We need the long link between a gear wheel at the back of a robot's elbow and the reducer that rolls the forearm.

Take the rear mouth of the wheel's bore as zero. That bore is 45 mm in diameter and 46 mm long, with a 6 mm keyway and a set screw at 36 mm. The reducer's input is a 45 mm socket from 875 to 914 mm, also with a 6 mm keyway. Standard 6 × 6 × 20 keys are used. Both ends have bearings of their own. Between them, a lip seal for a 45 mm shaft runs at 836 to 844 mm.

Another drive tube, 30 mm in diameter, passes right through the middle at a different speed.

Peak torque is 52 N m, reversing, at up to 1,160 rpm. Twist shows up as lost accuracy at the tool. The link is slid in from the wheel's end.

Both sockets and the seal ask for 45 mm, so one diameter runs the whole length and the part needs no turning. It is sawn to 910 mm, which leaves 2 mm free at each end, then keyseated and ground to 0.06 mm under size. The ground surface also suits the seal.

A bore of 35 mm clears the inner tube by 2.5 mm all round. The wall of 5 mm is lightly loaded: 52 N m shears it with about 5 MPa. Over 880 mm it twists 0.13°, which the reducer behind it divides further. It would whirl only near 9,000 rpm.

The keyseats are 20 mm long and 3.5 deep, centred 14 and 894 mm from the rear end. They leave only 1.5 mm of wall beneath them, the weakest place. That is why I use 42CrMo4, bought quenched and tempered, and not a plain steel.

The model, in build123d:

```python
"""J4 tube, which rolls the forearm. z runs forward from its rear end, 2 mm inside the rear mouth of the wheel's bore.
J4_TUBE (outside, bore, from, to) and J4_KEYS (the keys' middles) count from the elbow's axis, 170 mm in front of that mouth."""

import math
from build123d import *

LEAD = 0.5  # lead-in chamfer
SLIP = 0.06  # comes off a shaft or pilot that slides into its bore
KEYWAY = {5: (5, 3, 2.3), 6: (6, 3.5, 2.8), 10: (8, 5, 3.3)}  # DIN 6885 by width: height, depth in shaft, depth in hub
UP = (0, 0, 1)
FRONT = (1, 0, 0)
J4_TUBE = (45, 35, -168, 742)


def polar(r, angle):
    return r * math.cos(math.radians(angle)), r * math.sin(math.radians(angle))


def both(size):
    return -size, size


def drill(*sets):
    """Cuts the holes from the part being built. Blind threads are drilled three pitches deeper."""
    cutters = []
    for h in sets:
        steps = [(h.sink[0] / 2, h.sink[1])] * bool(h.sink[1]) + [(h.d / 2, h.depth + h.through)]
        if h.kind == "tapped" and not h.through:
            steps.append((h.core_d / 2, h.depth + 3 * h.pitch))
        tops = [-0.5] + [depth for _, depth in steps]
        side = [p for (r, depth), top in zip(steps, tops) for p in ((r, -top), (r, -depth))]
        cutter = turned([(0, 0.5), *side, (0, -tops[-1])])
        cutters += [h.face.location * Pos(u, v) * cutter for u, v in h.spots]
    add(cutters, mode=Mode.SUBTRACT)


def chamfered(points):
    """Corners (r, z) or (r, z, chamfer) of a closed profile, as plain points."""
    out = []
    for before, p, after in zip(points[-1:] + points[:-1], points, points[1:] + points[:1]):
        if len(p) == 2:
            out.append(p)
            continue
        for q in (before, after):
            share = p[2] / math.dist(p[:2], q[:2])
            out.append((p[0] + (q[0] - p[0]) * share, p[1] + (q[1] - p[1]) * share))
    return out


def turned(points, plane=Plane.XY, rounds=()):
    """A profile (r, z) revolved about the plane's normal. rounds: (r, z, radius) of corners to blend."""
    with BuildPart() as part:
        with BuildSketch(Plane.XZ) as profile:
            Polygon(*chamfered(list(points)), align=None)
            for r, z, radius in rounds:
                fillet(profile.vertices().sort_by_distance((r, z, 0))[0], radius)
        revolve(axis=Axis.Z)
    return part.part.transform_shape(Matrix(plane.location.wrapped.Transformation()))


def wrapped(*circles):
    """The outline of a band round circles (u, v, r), taken anticlockwise."""
    normals = []
    for (u0, v0, r0), (u1, v1, r1) in zip(circles, circles[1:] + circles[:1]):
        normals.append(math.degrees(math.atan2(v1 - v0, u1 - u0) - math.acos((r0 - r1) / math.hypot(u1 - u0, v1 - v0))))
    with BuildSketch() as sketch:
        with BuildLine():
            for k, (u, v, r) in enumerate(circles):
                arc = CenterArc((u, v), r, normals[k - 1], (normals[k] - normals[k - 1]) % 360)
                u1, v1, r1 = circles[(k + 1) % len(circles)]
                Line(arc @ 1, Vector(u1, v1) + polar(r1, normals[k]))
        make_face()
    return sketch.sketch


def prism(sketch, plane, start, end, taper=0):
    """A sketch on the plane, extruded from start to end along its normal; with taper it narrows toward end."""
    face = sketch.face()
    face = face if face.normal_at().Z * (end - start) > 0 else -face
    with BuildPart() as part:
        extrude(plane.offset(start).location * face, abs(end - start), taper=taper)
    return part.part


KEY_L = 20
J4_KEYS = (-154, 726)


def key_face(d, width, z):
    """The floor of a keyseat."""
    return Plane((d / 2 - KEYWAY[width][1], 0, z), x_dir=UP, z_dir=FRONT)


def key_block(face, width, length, height):
    return prism(wrapped(*[(u, 0, width / 2) for u in both((length - width) / 2)]), face, 0, height)


def keyseats(d, width, places):
    add([key_block(key_face(d, width, z), width, KEY_L, 10) for z in places], mode=Mode.SUBTRACT)


def shaft_profile(sizes):
    d, bore, start, end = sizes
    return [(bore / 2, 0), ((d - SLIP) / 2, 0, LEAD), ((d - SLIP) / 2, end - start, LEAD), (bore / 2, end - start)]


def drawn_shaft(sizes, width, keys, *holes):
    d, _, start, _ = sizes
    with BuildPart() as part:
        add(turned(shaft_profile(sizes)))
        keyseats(d, width, [z - start for z in keys])
        if holes:
            drill(*holes)
    return part.part


result = drawn_shaft(J4_TUBE, 6, J4_KEYS)
```
